A servo motor turns a robot's wrist through a spur gear that lies well beyond the end of its shaft. Design the driving gear; 300 a year are needed.

Distances are from the motor's mounting face:
- motor shaft Ø22, shoulder at 8, end at 48, with a 6 × 6 key and an M8 thread in its end;
- driven wheel: 67 teeth, module 2, 20°, from 78 to 94, centres 102 mm apart;
- a ball bearing 35 × 47 × 7 is available at 101 to 108, its outer ring free to slide in the housing;
- on the driven wheel's axis stand two other wheels, Ø114 from 32 to 48 and Ø126 from 52 to 68. The gear goes in past them with the motor, out of sight.

Peak torque is 22 N m, in both directions. The gears run in grease. Backlash of about 0.3 mm in the pair is acceptable.

Centres of 102 mm at module 2 leave 102 − 67 = 35 teeth. Their tips measure Ø74, so on the way in they clear the Ø126 wheel by 102 − 63 − 37 = 2 mm.

The teeth sit 28 mm beyond the end of the motor's shaft. I make gear and sleeve one piece, 100 mm long, and carry its far end in the bearing on a Ø35 seat. Tooth load is 22 / 0.035 = 630 N at peak, which would otherwise bend the motor's shaft.

The sleeve is Ø36, leaving 4.2 mm over the keyway. The bore runs right through, so the keyway can be broached and a long M8 screw can clamp the pinion from its front end, over a Ø28 washer that spans the bore.

The teeth are 20 mm long, 2 mm past the wheel at each side, with 2 mm chamfers to find the mesh blind. I turn and hob 16MnCr5, case-harden it and barrel-finish the flanks. The allowed backlash absorbs the distortion, so only bore and bearing seat are ground.

The part in CadQuery (millimetres):

```python
"""J4 pinion."""

import math
import cadquery as cq

SNUG = 0.012
EDGE = 0.5
BLIND_LEAD = 2  # on teeth and seats that meet out of sight
KEYS = {22: (6, 6, 3.5)}  # DIN 6885-1: shaft: width, height, depth in the shaft
GEARBOX_REAR = 82
SPUR_MODULE, SPUR_FACE, MOTOR_CENTRES = 2, 16, 102
SHAFT_WHEEL = 67  # teeth
MOTOR_PINION = 2 * MOTOR_CENTRES // SPUR_MODULE - SHAFT_WHEEL
WHEEL_AT = 160
MOTOR_SHAFT, MOTOR_SHOULDER = 22, 8
PINION_BEARING, PINION_BEARING_AT = (35, 47, 7), 183  # outboard of the long J4 pinion
PRESSURE, BACKLASH = math.radians(20), 0.07  # backlash of each gear, in modules


def polar(r, angle):
    return (r * math.cos(math.radians(angle)), r * math.sin(math.radians(angle)))


def half_tooth(r, module, teeth, backlash):
    """Half the angle that an involute tooth spans at radius r."""
    base = module * teeth / 2 * math.cos(PRESSURE)
    roll = math.acos(min(base / r, 1))
    return (math.pi / 2 - backlash) / teeth + math.tan(PRESSURE) - PRESSURE - math.tan(roll) + roll


def tip_d(module, teeth):
    return module * (teeth + 2)


def toothed(plane, module, teeth, backlash):
    """The outline that a hob leaves, with a tooth on +x: involute flanks over rolled root fillets."""
    pitch, corner = module * teeth / 2, 0.3 * module
    deep = 1.25 * module - corner
    aside = module * (math.pi / 4 - backlash / 2) + deep * math.tan(PRESSURE) + corner / math.cos(PRESSURE)
    root = []
    for lean in (0, 25, 45, 60, 70):
        along = deep * math.tan(math.radians(lean))
        reach = 1 + corner * math.cos(math.radians(lean)) / deep
        x, y = pitch - deep * reach, -along * reach
        root.append((math.hypot(x, y), math.atan2(y, x) + (aside + along) / pitch))
    radii = [root[-1][0] + (pitch + module - root[-1][0]) * share for share in (0.2, 0.45, 0.7, 1)]
    flank = root + [(r, half_tooth(r, module, teeth, backlash)) for r in radii]

    def side(n, way):
        return [polar(r, 360 * n / teeth + way * math.degrees(a)) for r, a in flank]

    sketch = plane.moveTo(*side(0, -1)[0])
    for k in range(teeth):
        rise, fall, following = side(k, -1), side(k, 1), side(k + 1, -1)
        sketch = (
            sketch.spline(rise[1:], includeCurrent=True)
            .lineTo(*fall[-1])
            .spline(fall[-2::-1], includeCurrent=True)
            .lineTo(*following[0])
        )
    return sketch.close()


end = WHEEL_AT + SPUR_FACE + 2 - GEARBOX_REAR
start = end - SPUR_FACE - 4
seat = PINION_BEARING_AT - GEARBOX_REAR
low, high = MOTOR_SHOULDER, seat + PINION_BEARING[2]

r = tip_d(SPUR_MODULE, MOTOR_PINION) / 2
rim = r - 2.4 * SPUR_MODULE
bore, neck, collar = MOTOR_SHAFT / 2, 36 / 2, 39 / 2
journal = (PINION_BEARING[0] + SNUG) / 2

# The turned piece, up to the roots of the teeth
blank = (
    cq.Workplane("XZ")
    .polyline(
        [
            (bore, low + EDGE),
            (bore + EDGE, low),
            (neck - EDGE, low),
            (neck, low + EDGE),
            (neck, start),
            (rim, start),
            (rim, end),
            (collar, end),
            (collar, seat - EDGE),
            (collar - EDGE, seat),
            (journal, seat),
            (journal, high - EDGE),
            (journal - EDGE, high),
            (bore + EDGE, high),
            (bore, high - EDGE),
        ]
    )
    .close()
    .revolve(360, (0, 0, 0), (0, 1, 0))
)

# Keyway
width, height, depth = KEYS[MOTOR_SHAFT]
keyway_top = MOTOR_SHAFT / 2 + height - depth + 0.3
keyway = (
    cq.Workplane("XY", origin=(0, 0, low))
    .center(keyway_top / 2, 0)
    .rect(keyway_top, width)
    .extrude(high - low)
)
blank = blank.cut(keyway)

# Teeth, with their ends chamfered to slide into mesh
teeth = (
    toothed(cq.Workplane("XY", origin=(0, 0, start)), SPUR_MODULE, MOTOR_PINION, BACKLASH)
    .moveTo(0, 0)
    .circle(rim - 1)
    .extrude(end - start)
)
result = blank.union(teeth)
for z, way in ((start, 1), (end, -1)):
    lead = (
        cq.Workplane("XZ")
        .polyline([(r - BLIND_LEAD - 1, z - way), (r + 1, z - way), (r + 1, z + way * (BLIND_LEAD + 1))])
        .close()
        .revolve(360, (0, 0, 0), (0, 1, 0))
    )
    result = result.cut(lead)
```
